Eight M6 screws hold the drone's wing to its pod and booms. At each screw we need a piece that stays on the wing, sets the distance to the part below, and guides the two together before the electrical plugs meet.

Datum is the flat top of the lower part. A hollow dowel, 9.94 mm in diameter with a coned tip, stands 15 mm up from it. The wing fitting's flat underside is 21 mm above the datum and has a seat 10 mm in diameter and 3 mm deep, for bonding. The screw runs through everything on the same axis. The wing skin's hole is 14.3 mm.

The screw clamps with 3 kN; flight loads add up to about 700 N. Rain can reach the joint. The wing comes off often. 480 a year.

Everything here is round and on one axis, so this is a turned part. Aluminium 6061, anodised, stands the clamp load and repeated fitting.

The body is 14 mm in diameter, to pass the skin, and 21 mm long, which sets the wing's height. A 9.94 mm spigot on top goes 2.5 mm into the 3 mm seat, so the shoulder lands before the spigot bottoms. The 0.06 mm taken off its diameter is for glue.

From below, a 10.5 mm bore runs 16 mm deep. It takes the dowel with about 0.3 mm of play all round and 1 mm to spare above its tip, so the load goes through the foot. Above it a 6.6 mm hole clears the screw.

The foot has a 0.5 mm outer chamfer. The ring left there is 46 mm², so 3.7 kN gives 80 MPa, under a third of yield.

The part in CadQuery (millimetres):

```python
"""Wing pilot. It stands over a hollow dowel on the pod or a boom; z runs up from its foot."""

import cadquery as cq

LEAD_IN = 0.5  # chamfer round the foot's outer edge
M6_CLEAR = 6.6
PILOT_D = 14
PILOT_L = 21
PILOT_DEPTH = 3
PILOT_SPIGOT_D = 10
GUIDE_OUT = 15
GUIDE_BORE = 10.5

BONDED = 0.06  # turned off a spigot that is bonded into a drilled seat
PILOT_SPIGOT, PILOT_BORE = (PILOT_SPIGOT_D - BONDED, PILOT_DEPTH - 0.5), (GUIDE_BORE, GUIDE_OUT + 1)

pilot = (
    cq.Workplane("XY")
    .circle(PILOT_D / 2)
    .extrude(PILOT_L)
    .faces("<Z")
    .edges()
    .chamfer(LEAD_IN)
    .faces(">Z")
    .workplane()
    .circle(PILOT_SPIGOT[0] / 2)
    .extrude(PILOT_SPIGOT[1])
    .faces(">Z")
    .workplane()
    .hole(M6_CLEAR)
    .faces("<Z")
    .workplane()
    .hole(*PILOT_BORE)
)

result = pilot
```
